Your part joins a delivery robot's gearbox to its right rear wheel bearing. One per robot, 30 a year.

Distances are from the robot's middle, along the axle. The gearbox ends at 132 mm in a flat face with a 43 mm socket, 8.7 mm deep, and six M6 threads in bosses on a 66 mm circle. A suspension clamp, bored 50.84 mm, grips from 155 to 185 mm. A 6004 bearing (42 mm outside) sits from 210 to 222 mm, then a 1.75 mm circlip, then a 42 x 7 mm shaft seal ending at 232 mm. A 25.4 mm half shaft turns inside.

In the hardest bump the bearing pushes up with 7.3 kN and the clamp down with 4.8 kN. Drive torque reaches 100 N m. Rain and grit outside.

Bending is greatest at the gearbox face: 7.3 kN x 84 mm less 4.8 kN x 38 mm, about 430 N m. A tube of 50.8 mm with a 38.1 mm bore sees 49 MPa there, well within S235.

Tube and flange are turned in one piece from hollow bar, so no weld sits at the worst section and pilot and bearing seat stay true to each other. The flange is 80 mm across and 8 thick. Six M6 screws at 7 kN each press on the bosses and hold it shut up to 42 kN x 33 / 2 mm = 690 N m.

A 42.97 mm pilot enters the socket. At the wheel end the bore opens to 42.01 mm: the bearing slides in against a shoulder, a 44.5 mm groove takes the circlip, and the seal presses in behind. The outside stays at 50.8 mm, so the clamp grips full-diameter metal.

CAD program (build123d, mm):

```python
"""Axle tube right."""

from math import cos, radians, sin, tan
from build123d import *

CUT = Mode.SUBTRACT
CLEAR = {3: 3.4, 4: 4.5, 5: 5.5, 6: 6.6, 8: 9, 10: 11}
H7 = 0.01
LEAD_IN = 0.5
ARM_Y = {"front": 60, "rear": 170}
AXLE_TUBE_D = 50.8
AXLE_TUBE_WALL = 6.35
CLAMP_W = 30
GEARBOX_Y = 78
SOCKET_D = 43
SOCKET_END = 54
SOCKET_L = 8
AXLE_FLANGE = (80, 8)
AXLE_BOLTS = 66
AXLE_WAIST = 44.5
AXLE_BEARING_Y = 210
AXLE_END = 232


def level(z):
    return Plane.XY.offset(z)


def polar(r, angle, centre=(0, 0)):
    return centre[0] + r * cos(radians(angle)), centre[1] + r * sin(radians(angle))


def bolt_circle(d, count, start=0, centre=(0, 0)):
    return [polar(d / 2, start + 360 * k / count, centre) for k in range(count)]


def outline(points):
    """A sketch through corners (u, v), or (u, v, radius) where they are rounded."""
    spots, ends, edges = [Vector(*p[:2]) for p in points], [], []
    for k, (here, point) in enumerate(zip(spots, points)):
        back, on = ((spots[j % len(spots)] - here).normalized() for j in (k - 1, k + 1))
        half, r = radians(back.get_angle(on) / 2), point[2] if len(point) > 2 else 0
        ends.append((here + back * (r / tan(half)), here + on * (r / tan(half))))
        if r:
            edges.append(Edge.make_three_point_arc(ends[-1][0], here + (back + on).normalized() * (r / sin(half) - r), ends[-1][1]))
    edges += [Edge.make_line(a[1], b[0]) for a, b in zip(ends, ends[1:] + ends[:1])]
    face = Face(Wire(edges))
    return face if face.normal_at().Z > 0 else -face


def rods(plane, points, d, depth, mode=Mode.ADD):
    """Cylinders that stand on a plane; a negative depth goes behind it."""
    way = plane.z_dir if depth > 0 else -plane.z_dir
    add([Solid.make_cylinder(d / 2, abs(depth), Plane(plane.from_local_coords(p), z_dir=way)) for p in points], mode=mode)


def holes(plane, points, d, depth):
    rods(plane, points, d, depth, CUT)


def turned(profile, mode=Mode.ADD):
    """A profile of (radius, z) revolved about Z."""
    revolve(Plane.XZ * outline(profile), Axis.Z, mode=mode)


AXLE_SCREWS = bolt_circle(AXLE_BOLTS, 6)


def axle_waist(back):
    """A thinner stretch between flange and clamp, for the longer left tube (s = -1) only; this right one has none."""
    r, clamp = AXLE_TUBE_D / 2, ARM_Y["rear"] - CLAMP_W / 2
    return [(r, back + 20), (AXLE_WAIST / 2, back + 32), (AXLE_WAIST / 2, clamp - 20), (r, clamp - 8)]


def axle_tube(s):
    """Along Z, which is the distance from the robot's middle on side s."""
    inner, r, bore = s * GEARBOX_Y + SOCKET_END, AXLE_TUBE_D / 2, AXLE_TUBE_D / 2 - AXLE_TUBE_WALL
    seat, clip, tip, pilot = (42 + H7) / 2, AXLE_BEARING_Y + 12, inner - SOCKET_L, SOCKET_D / 2 - 0.015
    rim, back = AXLE_FLANGE[0] / 2, inner + AXLE_FLANGE[1]
    waist = axle_waist(back) if s < 0 else []
    return [(bore, tip), (pilot - LEAD_IN, tip), (pilot, tip + LEAD_IN), (pilot, inner), (rim, inner), (rim, back), (r + 2, back), (r, back + 2), *waist, (r, AXLE_END - 0.5), (r - 0.5, AXLE_END),
            (seat + 0.5, AXLE_END), (seat, AXLE_END - 0.5), (seat, clip + 1.85), (22.25, clip + 1.85), (22.25, clip), (seat, clip), (seat, AXLE_BEARING_Y), (bore, AXLE_BEARING_Y)]


s = 1

with BuildPart() as p:
    turned(axle_tube(s))
    holes(level(s * GEARBOX_Y + SOCKET_END), AXLE_SCREWS, CLEAR[6], AXLE_FLANGE[1])

result = p.part
```
